Design the top of the rotating bell of a drone's outrunner motor. It links the magnet ring, the shaft and the propeller hub. Speed 3,900 rpm; torque 5.7 N m; lift 145 N.

Heights are from the motor's mounting face.
- Steel ring: 87 mm bore, 90 mm outside, top edge at 33 mm. The magnets inside it end at 28 mm.
- Shaft: 12.04 mm from 30 to 39 mm, then a 15.96 mm head up to 43 mm.
- Upper bearing's inner ring: top at 30 mm, 15.8 mm outside. This part rests on it.
- Hub: stands at 41 mm, held by four M3 screws at (±10.5, ±11.4) that reach 7 mm down. A recess in its underside, 16 mm wide and 2.5 mm deep, takes the top of the shaft's head.
- Fixed parts below: bearing carrier to 30 mm high within radius 14.5 mm; coils to 30.5 mm high between radius 26 and 39 mm.
- Spray falls on it. Balancing compound needs a place out of the airflow.
- 1,800 a year.

This is a disc that spins fast above fixed coils, so it should be light, true and closed to spray. I turn it from 6061-T6, which puts bore, spigot and hub face on one axis, then mill the underside and anodise it.

The 86.94 mm spigot enters the steel ring for 3 mm and is bonded there. The 12 mm bore is a press fit on the shaft, and a 16 mm recess takes the shaft's head, which bears the lift. A narrow boss reaches down to 30 mm and touches only the bearing's inner ring.

Between hub and rim the web is 2 mm thick, thinning to 1.4 mm where the top slopes down beside the rim. Under the hub's screws a block remains, so each M3 thread is 8.5 mm long. The torque puts 5.7 / 0.0155 / 4 = 92 N across each screw. That block ends 2.5 mm above the carrier. The hollow round it leaves room for balancing compound.

CAD program (FreeCAD, mm):

```python
"""Bell cap."""

import FreeCAD as App
import Part
from FreeCAD import Vector

SHAFT_D = 12
BEARING_H = 6
BEARING_Z = (1, 24)
HEAD_D = 16
HEAD_Z = 39
BELL_BOSS_Z, BELL_RIM_Z, BELL_WEB_Z, BELL_WEB_R, BELL_BOSS = 32.5, 36, 39, 37.5, (29, 31, 4.5)
BELL_D = 90
BELL_BORE = 87
BELL_SEAM = 33
BELL_EDGE = 37
BELL_TOP = 41
HUB_HOLES = [(x, y) for x in (-10.5, 10.5) for y in (-11.4, 11.4)]  # on a 31 circle


def half_section(points):
    """The face that is revolved: (r, z) about z, or (x, r) about x."""
    corners = [Vector(x, 0, z) for x, z in points]
    return Part.Face(Part.makePolygon(corners + corners[:1]))


r, spigot, bore, low = BELL_D / 2, BELL_BORE / 2 - 0.03, SHAFT_D / 2, BEARING_Z[1] + BEARING_H
cap = half_section([(bore, low), (7.7, low), (7.7, BELL_BOSS_Z), (12, BELL_BOSS_Z), (12, BELL_WEB_Z), (BELL_WEB_R, BELL_WEB_Z), (BELL_WEB_R, BELL_RIM_Z),
                    (spigot - 2, BELL_RIM_Z), (spigot - 2, low), (spigot - 0.4, low), (spigot, low + 0.4), (spigot, BELL_SEAM), (r - 0.6, BELL_SEAM),
                    (r, BELL_SEAM + 0.6), (r, BELL_EDGE), (r - 1, BELL_EDGE + 1), (36, BELL_TOP), (HEAD_D / 2, BELL_TOP), (HEAD_D / 2, HEAD_Z),
                    (bore + 0.5, HEAD_Z), (bore, HEAD_Z - 0.5)]).revolve(Vector(0, 0, 0), Vector(0, 0, 1), 360)

# the boss for the hub's screws
width, depth, corner = BELL_BOSS
height = BELL_WEB_Z - BELL_BOSS_Z
boss = Part.makeBox(width, depth, height, Vector(-width / 2, -depth / 2, BELL_BOSS_Z))
boss = boss.makeFillet(corner, [e for e in boss.Edges if e.BoundBox.ZLength > height / 2])
boss = boss.cut(Part.makeCylinder(HEAD_D / 2 + 1, height, Vector(0, 0, BELL_BOSS_Z)))
cap = cap.fuse(boss).removeSplitter()

cap = cap.cut([Part.makeCylinder(3 / 2, BELL_TOP, Vector(x, y, 0)) for x, y in HUB_HOLES])

result = cap.removeSplitter()
Part.show(result)
```
